Small in-line valves let dry process gas pass one way only, and one of them relieves excess pressure. Design the inlet half that all seven valves of a gas unit share: 420 a year.

Datum: the flat face where the inlet half meets the valve body. Forward is with the flow.

- The body has a 14.2 mm bore for the first 2 mm, then an M14 x 1 thread. It is a hexagon 19 mm across flats.
- An O-ring 11.5 x 1.5 mm seals the joint within that first 2 mm.
- A rubber disc, 6.9 mm across, closes against this part 9 mm forward. Its holder's face is 0.5 mm further on. Springs let it open at 0.02 MPa, or at 0.15 MPa in the relief valve.
- The rear end is 1/4 inch tube size, 6.35 mm. On six valves it is butt-welded to parts of about 4.6 mm bore. On one it enters a compression fitting 8 mm deep, whose tightened nut stands out 7.4 mm.
- Gas up to 3 bar. Nothing may rust or shed.

The weakest spring sets the seat. At 0.02 MPa on a 5 mm circle it presses with only 0.4 N. The seat is therefore a rim just 0.4 mm wide, between the 4.6 mm bore and a 5.4 mm nose. On its 6.3 mm² that force gives 0.06 MPa, three times the opening pressure. The nose stands 1 mm ahead of the thread, so nothing else touches the rubber.

I turn the part from 19 mm hexagon bar of 316L. The bar's own flats take the same spanner as the body. Seat, thread and seal groove are cut from one end, then the tube stub from the other.

The groove is 11.8 mm across and 2 mm wide. In the 14.2 mm bore it squeezes the O-ring by 20%.

The stub is 20 mm long. With 8 mm in a fitting, 4.6 mm stays free between nut and hexagon. Its 4.6 mm bore matches the welded parts, so hardly any step is left inside. 316L welds without losing its rust resistance, and the part is passivated after welding.

CAD program (CadQuery, mm):

```python
"""Check inlet. Forward is +z, and the datum face, where it meets the valve body, is at z = 18."""

import cadquery as cq

LINE_D = 6.35
PORT_DEPTH = 8
PORT_BORE = 4.6
INLINE_FLATS, INLINE_Z, INLINE_THREAD, INLINE_THREAD_Z = 19, (12, 18, 41), 14, 26  # the hexagons of inlet and body meet at the middle height
INLINE_GROOVE = (11.8, 2)
INLINE_SEAT = 27


def turned(points):
    """A turned piece from its closed half section (r, z)."""
    return cq.Workplane("XZ").polyline(points).close().revolve(360, (0, 0), (0, 1))


def hexagon(flats, z0, z1):
    """A length of hexagon bar with its corners chamfered at both ends."""
    r, c = flats / 2, flats / 16
    bar = (
        cq.Workplane("XY", origin=(0, 0, z0))
        .polygon(6, flats, circumscribed=True)
        .extrude(z1 - z0)
        .rotate((0, 0, 0), (0, 0, 1), 30)
    )
    return bar.intersect(
        turned([(0, z0), (r - 0.1, z0), (1.18 * r, z0 + c), (1.18 * r, z1 - c), (r - 0.1, z1), (0, z1)])
    )


def inline_inlet():
    """Tube stub, hexagon, seal groove, thread and seat."""
    (low, joint, _), (groove_d, groove_w) = INLINE_Z, INLINE_GROOVE
    pitch = 1
    lead = round(0.65 * pitch, 1)
    stem = turned([
        (0, -PORT_DEPTH),
        (LINE_D / 2, -PORT_DEPTH),
        (LINE_D / 2, low),
        (groove_d / 2, low),
        (groove_d / 2, joint + groove_w),
        (INLINE_THREAD / 2, joint + groove_w),
        (INLINE_THREAD / 2, INLINE_THREAD_Z - lead),
        (INLINE_THREAD / 2 - lead, INLINE_THREAD_Z),
        (PORT_BORE / 2 + 1.4, INLINE_THREAD_Z),
        (PORT_BORE / 2 + 0.4, INLINE_SEAT),
        (0, INLINE_SEAT),
    ])
    return stem.union(hexagon(INLINE_FLATS, low, joint))


bore = cq.Workplane("XY", origin=(0, 0, -PORT_DEPTH)).circle(PORT_BORE / 2).extrude(PORT_DEPTH + INLINE_SEAT)

result = inline_inlet().cut(bore)
```
